Near the top of a toy-sized crane's boom, one cross-piece ties the two side plates together, guides the hoisting string and anchors its dead end.

Take the middle of the cross-piece as datum. It lies square to the boom, which rises forward at 60°.
- The side plates' inner faces are 35 mm apart. Each plate is 2.5 mm thick, with a central opening of 2.7 x 8.2 mm, widened to a 3.1 mm round in the middle.
- The plates are 17 mm wide here, and the piece should stay within that.
- The running string, 0.8 mm thick, passes through the datum along the boom, then turns by about 11° towards the tip pulley.
- The dead end drops to the hook block's pulley, whose rear side is 7.6 mm ahead of the datum, measured level.

The dead end pulls up to 17 N straight down when the winch stalls. 3,000 a year, used indoors.

The string's dead end sets the strength, and the falling string sets the width. I make the strip 14 mm wide, which brings its front edge 7 x cos 30° = 6 mm ahead of the middle. The string tied round that edge then hangs nearly plumb to the block.

It is laser-cut from 2.5 mm MDF. A 3.4 mm hole in the middle lets the running string turn without jamming. A 2.2 mm hole, 4.3 mm further forward, takes the tied end and leaves 1.6 mm of wood at the edge.

Both holes lie at mid-span, so 8.4 mm of width carries the bending. The pull square to the sheet is 17 x cos 30° = 14.7 N, and the stress is 14.7 x 35 / 4 / 8.75 = 14.7 MPa. Thin MDF is graded at 23 MPa.

Each end has an 8 mm tenon, 2.1 mm long, with a 2.2 mm slot for a 2.9 x 8 mm tapping screw. The screws pull both plates against the shoulders.

The model, in FreeCAD:

```python
"""Upper brace. The origin is the middle of its underside, 1.25 mm down the boom from the brief's datum; -y points to the front, +z up the boom."""

import FreeCAD as App
import Part
from FreeCAD import Vector

T = 2.5
LEAD_IN = 0.5
TENON_W, TENON_L = 8, T - 0.4
SCREW_SLOT_W, SCREW_SLOT_L = 2.2, 8
GAP = 35
BRACE_W, GUIDE_D = 14, 3.4
TIE_D = 2.2
TIE_AT = 4.3


def tenon(width, length, lead_in=LEAD_IN):
    """Points along +x from a shoulder on the y axis."""
    points = [
        Vector(0, -width / 2, 0),
        Vector(length - lead_in, -width / 2, 0),
        Vector(length, -width / 2 + lead_in, 0),
        Vector(length, width / 2 - lead_in, 0),
        Vector(length - lead_in, width / 2, 0),
        Vector(0, width / 2, 0),
    ]
    return Part.Face(Part.makePolygon(points + points[:1])).extrude(Vector(0, 0, T))


def screw_slot():
    """Runs back from the end of a tenon that points along +x."""
    corner = Vector(TENON_L - SCREW_SLOT_L, -SCREW_SLOT_W / 2, 0)
    return Part.makeBox(SCREW_SLOT_L, SCREW_SLOT_W, T, corner)


def cross_piece(span, width):
    """A strip between two plates, with a screwed tenon at each end."""
    strip = Part.makeBox(span, width, T, Vector(-span / 2, -width / 2, 0))
    tenons, slots = [], []
    for angle in (0, 180):
        shoulder = Vector(span / 2, 0, 0)
        tenons.append(tenon(TENON_W, TENON_L).translated(shoulder).rotated(Vector(0, 0, 0), Vector(0, 0, 1), angle))
        slots.append(screw_slot().translated(shoulder).rotated(Vector(0, 0, 0), Vector(0, 0, 1), angle))
    return strip.fuse(tenons).removeSplitter().cut(slots)


part = cross_piece(GAP, BRACE_W)
part = part.cut(Part.makeCylinder(GUIDE_D / 2, T))
part = part.cut(Part.makeCylinder(TIE_D / 2, T, Vector(0, -TIE_AT, 0)))

result = part.removeSplitter()
Part.show(result)
```
